- Job: carry one side of a heat press's sliding table, both while it moves and while the press is shut.
- Datum: y = 0 at the pressing axis, positive to the rear; z = 0 on top of the base tube.
- Below: a 30 mm square tube with a 3 mm wall. Its flat top is 22 mm wide and runs from y = -80 to the column at y = 197. It has M3 threads on its middle line at y = -50 and y = 70.
- Above: nylon glide tape, 16 mm wide, under the drawer. Its sliding face is at z = 5 and reaches from y = -80 to 114 with the drawer home. The drawer moves 120 mm forward.
- Load: 1 kN straight down, brought in between y = -49 and y = 20 with the drawer home.
- Dry workshop.
- 6,000 a year.

The tape needs a smooth, hard track with nothing standing proud, so the rail is a flat bar of S235, 5 mm thick and 16 mm wide like the tape. It is laser-cut, countersunk and tumbled. I zinc-plate it instead of painting it, because the tape would rub a paint film away.

It runs from y = -70 to 152, so the loaded stretch lies wholly on it. With the drawer fully out, 64 mm of tape still rests on the rail. The load spreads over 69 x 16 mm, under 1 N/mm².

Two M3 countersunk screws at y = -50 and 70 fit the tube's threads. Their heads sink flush in 90-degree seats, 6.7 mm across. The corners have a 3 mm radius.

CAD program (OpenSCAD, mm):

```openscad
// Rail.

$fn = 96;

PLATE = 5;
M3 = 3;
CLEAR = 3.4;  // M3
SUNK = 2.24;  // head over thread, ISO 10642
RAIL_W = 16;
RAIL_FRONT = -70;
RAIL_REAR = 152;
RAIL_R = 3;
RUNNER_Y = 10;
TUBE_HOLE_YS = [RUNNER_Y - 60, RUNNER_Y + 60];

eps = 0.01;

// Through hole with a 90 degree countersink, its head flush with z = PLATE.
module sunk_hole(d, head_d) {
    translate([0, 0, -eps])
        cylinder(d = d, h = PLATE + 2 * eps);
    translate([0, 0, PLATE - head_d / 2])
        cylinder(r1 = 0, r2 = head_d / 2 + eps, h = head_d / 2 + eps);
}

module rail() {
    difference() {
        linear_extrude(PLATE)
            offset(r = RAIL_R) offset(delta = -RAIL_R)
                translate([-RAIL_W / 2, RAIL_FRONT])
                    square([RAIL_W, RAIL_REAR - RAIL_FRONT]);
        for (y = TUBE_HOLE_YS)
            translate([0, y, 0])
                sunk_hole(CLEAR, SUNK * M3);
    }
}

rail();
```
